Each leg of a folding workbench swings through about 95 degrees on one of these; 20,000 are needed a year. Distances run inward from the outer face of the rail's web, where the piece is put in. The hollow aluminium rail has 1.6 mm walls at 0 and 30 mm, with 8.2 mm holes. A plastic spacer follows up to 51.1 mm, then the leg, a tube with 2 mm walls and 8.1 mm holes, from 51.6 to 101.6 mm. After a nylon washer comes a 3 mm steel bracket at 103.7 mm with a 6.2 mm hole. The leg must keep its 0.5 mm of play on both sides, and neither tube may be crushed. The outer end lies in a recess 8.4 mm deep, whose nearest lip is 8 mm from the axis. The leg may load it with 2,100 N across its axis. The air can be damp.

Tightening must not squeeze two hollow tubes, so the piece is a shoulder bolt. Its 8 mm body is 103.7 mm long and ends on the bracket; the M6 end passes through, and a lock nut clamps only the 3 mm of steel.

The leg's two walls load the body between supports 73 mm apart. The rail takes about 830 N of the 2,100 N, and 830 N × 20 mm = 16.6 Nm gives 330 MPa in 8 mm. That suits hardened bolt steel, 23MnB4, zinc plated against damp.

At this number it is cold headed and the thread rolled, which leaves a plain neck of 1.5 mm behind the shoulder. The domed head is 14 mm across, so it clears the lip by 1 mm, and 4.4 mm high, so it stays 4 mm below the rail's face. It has a 5 mm hexagon socket.

The model, in CadQuery:

```python
"""Pivot bolt."""

import math

import cadquery as cq

WIDTH = 750
WEB = 8.4
PIVOT_HEAD, PIVOT_PLAY = (14, 4.4, 5), 0.5  # head across, high, and its key
PIN_D = 8
END_L = 12
PIVOT_END = (6, 1)
LEG_Y = 290
OUTER = (25, 50)
WASHER_T = 1.6
CHEEK_Y = LEG_Y - OUTER[1] / 2 - WASHER_T - PIVOT_PLAY
PIVOT_BODY = WIDTH / 2 - WEB - CHEEK_Y


def neck(d, pitch):
    """Diameter and length of the blank that stays plain between a shoulder and its rolled thread."""
    return d - 0.65 * pitch, 1.5 * pitch


def make_dome_screw(d, length, head, k, key):
    """Button or pan head with a socket."""
    screw = (
        cq.Workplane("XZ")
        .moveTo(0.2 * head, k)
        .lineTo(0, k)
        .lineTo(0, -length)
        .lineTo(d / 2, -length)
        .lineTo(d / 2, 0)
        .lineTo(head / 2, 0)
        .lineTo(head / 2, 0.15 * k)
        .radiusArc((0.2 * head, k), -0.55 * head)
        .close()
        .revolve(360, (0, 0), (0, 1))
    )
    socket = (
        cq.Workplane("XY")
        .workplane(offset=k)
        .polygon(6, key / math.cos(math.pi / 6))
        .extrude(-0.6 * k)
    )
    return screw.cut(socket)


body = make_dome_screw(PIN_D, PIVOT_BODY, *PIVOT_HEAD)
length = PIVOT_BODY
thread = PIVOT_END

d, plain = neck(*thread)
bolt = (
    body
    .union(cq.Workplane("XY", origin=(0, 0, -length)).circle(d / 2).extrude(-plain))
    .union(
        cq.Workplane("XY", origin=(0, 0, -length - plain))
        .circle(thread[0] / 2)
        .extrude(-(END_L - plain))
    )
)

result = bolt
```
